- Covers the tail of a servo motor that sticks out of the back of a robot's tilting wrist head.
- Datum: the wrist's tilt axis. The head's round rear face, 148 mm across, lies 60 mm behind it.
- Four M5 threads on a 135 mm circle in that face.
- The motor is 115 mm across its corners and ends 80 mm behind the tilt axis. Leave at least 15 mm behind it.
- The head tilts ±120° in a fork. Stay within 160 mm of the tilt axis, and within 83 mm to each side of the motor's axis.
- Weld spatter and grinding dust outside; no load but knocks.
- Keep it light, as the arm carries it.
- One on each robot, 100 robots a year.

A round face with its threads on a circle suggests a turned cup, and at 100 a year turning needs no pattern or die. Aluminium keeps the weight off the wrist and cuts quickly, which matters because most of the bar becomes chips.

The cup is 118 mm inside, about 1.5 mm clear of the motor's corners, with 3 mm walls and a 4 mm end. It is 48 mm deep inside, so 28 mm stays free behind the motor. The flange is 148 mm across and 6 mm thick, with four 5.5 mm holes.

When the head tilts, the farthest edge swings at √(112² + 62²) = 128 mm from the axis, well inside the 160 mm allowed. The outside is painted.

The model, in CadQuery:

```python
"""Tilt cap."""

import cadquery as cq

LEAD_IN = 0.6
CLEAR = {3: 3.4, 4: 4.5, 5: 5.5, 6: 6.6, 8: 9, 10: 11, 12: 13.5, 16: 17.5}

TILT_REAR = 60

# flange and closed cap, with a lead-in on each outside corner
piece = (
    cq.Workplane("XY", origin=(0, 0, TILT_REAR))
    .circle(148 / 2)
    .extrude(6)
    .edges("%CIRCLE")
    .chamfer(LEAD_IN)
    .faces(">Z")
    .workplane()
    .circle(124 / 2)
    .extrude(112 - TILT_REAR - 6)
    .faces(">Z")
    .edges()
    .chamfer(LEAD_IN)
)

# bore from the rear
piece = (
    piece.faces("<Z")
    .workplane()
    .circle(118 / 2)
    .cutBlind(-(108 - TILT_REAR))
    .faces("<Z")
    .edges(cq.selectors.RadiusNthSelector(0))
    .chamfer(LEAD_IN)
)

# screw holes through the flange
result = (
    piece.copyWorkplane(cq.Workplane("XY", origin=(0, 0, TILT_REAR + 6)))
    .polarArray(135 / 2, 45, 360, 4)
    .hole(CLEAR[5])
)
```
